The lift of a vacuum robot is sealed by an edge-welded bellows. This part holds its upper end in the vacuum chamber.

- Datum: the seat in the robot's flange, 3 mm deep, from 164 to 196 mm in diameter, with an O-ring between 185 and 192 mm.
- Eight M5 screws come up through the seat on a 177 mm circle and stand 8 mm proud.
- The bellows measures 126 mm inside and 160 mm outside. Its end diaphragm, 0.18 mm thick, lies 33 mm above the seat and is joined gas-tight round its 126 mm edge.
- A 120 mm column slides through the middle.
- A turning column, 212 mm wide, comes down to 37.5 mm above the seat.
- Room air surrounds the bellows; outside and above the part there is 1e-6 mbar. The air lifts the part with 1.2 kN.
- Bake at 80 °C, traces of process gas.
- 150 a year.

The part is a short pot turned upside down, with a gas-tight weld at its roof and an O-ring under its foot. I turn it from 316L hollow bar: the low-carbon grade welds cleanly and stands the process gas.

The roof is 4 mm thick, with a 126 mm opening that leaves the column 3 mm a side. A diaphragm of 0.18 mm would burn away before a 4 mm edge melted. So a 2 mm wide groove behind the edge leaves a lip only 0.5 mm thick to weld to.

The foot is 15 mm thick, which gives the M5 threads, 10 mm deep, metal on both sides and covers the O-ring. Each screw bears 1,200/8 = 150 N from the air. The 166 mm bore clears the bellows by 3 mm. Higher up it widens to 184 mm, which takes weight out of the wall.

At 37 mm high, the part stays 0.5 mm under the turning column at its lowest.

The part in FreeCAD (millimetres):

```python
"""Collar. The upper end flange of the bellows."""

import math
import FreeCAD as App
import Part
from FreeCAD import Vector

COLLAR_D, COLLAR_Z = 196, (484, 521)
COLLAR_BORE = 166
COLLAR_ROOM = 184
COLLAR_ROOF = 517
COLLAR_CIRCLE = 177
COLLAR_THREAD = 10
BELLOWS_D = (126, 160)
WELD_LIP, WELD_RELIEF = 0.5, 2  # the lip that an end diaphragm is welded to, and the groove behind it
COARSE = {1.6: 0.35, 2: 0.4, 3: 0.5, 4: 0.7, 5: 0.8, 6: 1, 10: 1.5}


def circle(d, count, start=0):
    return [Vector(d / 2 * math.cos(a), d / 2 * math.sin(a), 0) for a in (math.radians(start + 360 * k / count) for k in range(count))]


def turned(profile, zero=0):
    """Revolves (diameter, height) about z. The height zero becomes z = 0."""
    points = [Vector(d / 2, 0, z - zero) for d, z in profile]
    section = Part.Face(Part.makePolygon(points + points[:1]))
    return section.revolve(Vector(0, 0, 0), Vector(0, 0, 1), 360)


def tap(mouths, m, depth):
    """Blind threads, upwards from their mouths; the core hole runs two pitches further."""
    core, end = m - COARSE[m], depth + 2 * COARSE[m]
    hole = turned([(0, 0), (m, 0), (m, depth), (core, depth), (core, end), (0, end + 0.3 * core)])
    return [hole.translated(mouth) for mouth in mouths]


COLLAR_SCREWS = circle(COLLAR_CIRCLE, 8, 22.5)
COLLAR_RELIEF_Z = COLLAR_ROOF - COLLAR_Z[0] + WELD_LIP

z0, top = COLLAR_Z
d = COLLAR_D - 0.1
collar = turned([(COLLAR_BORE, z0), (d - 1, z0), (d, z0 + 0.5), (d, top - 1), (d - 2, top), (BELLOWS_D[0], top), (BELLOWS_D[0], COLLAR_ROOF),
                 (COLLAR_ROOM, COLLAR_ROOF), (COLLAR_ROOM, COLLAR_ROOF - 4), (COLLAR_BORE, z0 + 9)], z0)
relief = Part.makeCylinder(BELLOWS_D[0] / 2 + WELD_RELIEF, WELD_RELIEF, Vector(0, 0, COLLAR_RELIEF_Z))
collar = collar.cut(relief)
for hole in tap(COLLAR_SCREWS, 5, COLLAR_THREAD):
    collar = collar.cut(hole)

result = collar
Part.show(result)
```
